Between a drone's deck and the tray 92 mm above it stands a backbone that carries two 1.35 kg battery packs, one on each side. Each pack slides in from the rear on a plate 2.8 mm thick and 87.2 high, whose inner face runs 13.3 mm from the middle. A front plate is screwed on with four M3 at 8.8 mm either side and 41 above and below the centre. Deck and tray each take three M3 screws on the centreline, 18, 78 and 138 mm behind that plate. The rear end, 174 mm behind it, carries a latch lever: an M4 pivot in the centre, a 3 mm stop pin 8.5 mm to one side and a 5 mm ball plunger, 12 long, 8.5 to the other. Just inside that end, on the web above the pin, sits the lever's switch, 4 mm wide, 5 high and 14 long; its lead goes up into the tray by a 5 mm hole on the centreline, 158 mm behind the front plate. A fan on the front plate blows cooling air into the backbone by a window 21 mm wide and 24 high, centred 19 mm below the middle, and the air leaves at the rear end. One is needed per drone, 1,000 a year.

Everything the packs touch is constant along their travel, so one extruded section in 6063-T6 gives backbone and rails together, and the length is simply sawn and faced.

The body is 26 mm wide with 1.3 mm side walls. At top and bottom, hooked rails reach out to 18 mm from the middle. Their slots are 3.4 mm wide and 88 apart at the roofs, which leaves the plate 0.3 mm on each face and 0.4 at each edge. The hooks overlap the plate's edges by 2.1 mm. Each slot's rear mouth is countersunk to 6 mm, so a pack finds its way in.

Metal stays only where screws need it: 4 mm pads at top and bottom, thick corners for the front screws, and a 7.4 mm web across the middle for pivot, pin and plunger. The rest is hollow. Drilling, reaming, countersinking and tapping are the only machining after sawing and facing.

CAD program (CadQuery, mm):

```python
"""Spine. z = 0 is its mid-height; y runs aft, with the front plate at y = -66 and the rear end at y = 108."""

import math
import cadquery as cq

PLUNGER_D = 5
DECK_Z = 293
TOWER_Y = -66
TRAY_Z = 385
SPINE_HALF, SPINE_WALL, SPINE_REAR, RAIL_HALF, RAIL_T, RAIL_LIP = 13, 1.3, 108, 18, 2, 4.5
SPINE_SCREWS, SPINE_PORT, SPINE_PAD = (-48, 12, 72), (8.8, 41), 4
SPINE_WEB, RAIL_MOUTH_D, SPINE_LEAD_Y, SPINE_LEAD_D = 3.7, 6, 92, 5
BATTERY_SEAM = 16.1
LEVER_STOP_R = 8.5
DETENT_L = 12


def both(half):
    """A closed outline from its half at +x."""
    return [*half, *((-x, y) for x, y in reversed(half))]


def drilled(d, depth, core):
    """A blind tapped hole: its thread, and the core hole with the drill's point beyond it."""
    tip = depth + 1 + core / 2 / math.tan(math.radians(59))
    profile = [(0, 0), (d / 2, 0), (d / 2, depth), (core / 2, depth), (core / 2, depth + 1), (0, tip)]
    return cq.Workplane("XZ").polyline(profile).close().revolve(360, (0, 0), (0, 1)).val()


def spine_section():
    """Backbone, air duct and battery rails in one extrusion."""
    h, inside = (TRAY_Z - DECK_Z) / 2, SPINE_HALF - SPINE_WALL
    rail = [(SPINE_HALF, h - RAIL_T), (BATTERY_SEAM + 0.3, h - RAIL_T), (BATTERY_SEAM + 0.3, h - RAIL_LIP), (RAIL_HALF, h - RAIL_LIP), (RAIL_HALF, h)]
    void = [(2, SPINE_WEB), (3.8, 1.2), (4.8, 1.2), (6.4, SPINE_WEB), (inside, SPINE_WEB), (inside, SPINE_PORT[1] - 2.8), (SPINE_PORT[0] - 1.4, SPINE_PORT[1] - 2.8),
            (SPINE_PORT[0] - 2.8, SPINE_PORT[1] - 1.4), (SPINE_PORT[0] - 2.8, h - SPINE_PAD)]
    return both([(x, -z) for x, z in reversed(rail)] + rail), [both(void), both([(x, -z) for x, z in void])]


def rail_mouths(rear):
    """Countersinks at the middle of each rail's slot, at the spine's rear end."""
    half = (BATTERY_SEAM + 0.3 - SPINE_HALF) / 2
    x, z = SPINE_HALF + half, (TRAY_Z - DECK_Z) / 2 - RAIL_T - half
    cone = cq.Solid.makeCone(RAIL_MOUTH_D / 2, RAIL_MOUTH_D / 2 - 2, 2)
    return rear.rarray(2 * x, 2 * z, 2, 2).eachpoint(lambda loc: cone.moved(loc), True)


def make_spine():
    edge, (upper, lower) = spine_section()
    h = (TRAY_Z - DECK_Z) / 2
    top = cq.Workplane("XY", origin=(0, 0, h))
    nose = cq.Workplane("ZX", origin=(0, TOWER_Y, 0))
    rear = cq.Workplane("XZ", origin=(0, SPINE_REAR, 0))

    spine = (
        rear.polyline(edge).close()
        .polyline(upper).close()
        .polyline(lower).close()
        .extrude(SPINE_REAR - TOWER_Y)
    )

    screws = top.pushPoints([(0, y) for y in SPINE_SCREWS]).circle(3 / 2).extrude(-(SPINE_PAD + 1))
    spine = spine.cut(screws).cut(screws.mirror("XY"))

    port = drilled(3, 8, 2.5)
    spine = spine.cut(nose.rarray(2 * SPINE_PORT[1], 2 * SPINE_PORT[0], 2, 2).eachpoint(lambda loc: port.moved(loc), True))

    pivot = drilled(4, 10, 3.3)
    spine = (
        spine.cut(rear.pushPoints([(0, 0)]).eachpoint(lambda loc: pivot.moved(loc), True))
        .cut(rear.pushPoints([(LEVER_STOP_R, 0)]).circle(2.98 / 2).extrude(7.5))
        .cut(rear.pushPoints([(-LEVER_STOP_R, 0)]).circle((PLUNGER_D + 0.1) / 2).extrude(DETENT_L))
        .cut(top.pushPoints([(0, SPINE_LEAD_Y)]).circle(SPINE_LEAD_D / 2).extrude(-(SPINE_PAD + 1)))
    )
    return spine.cut(rail_mouths(rear))


result = make_spine()
```
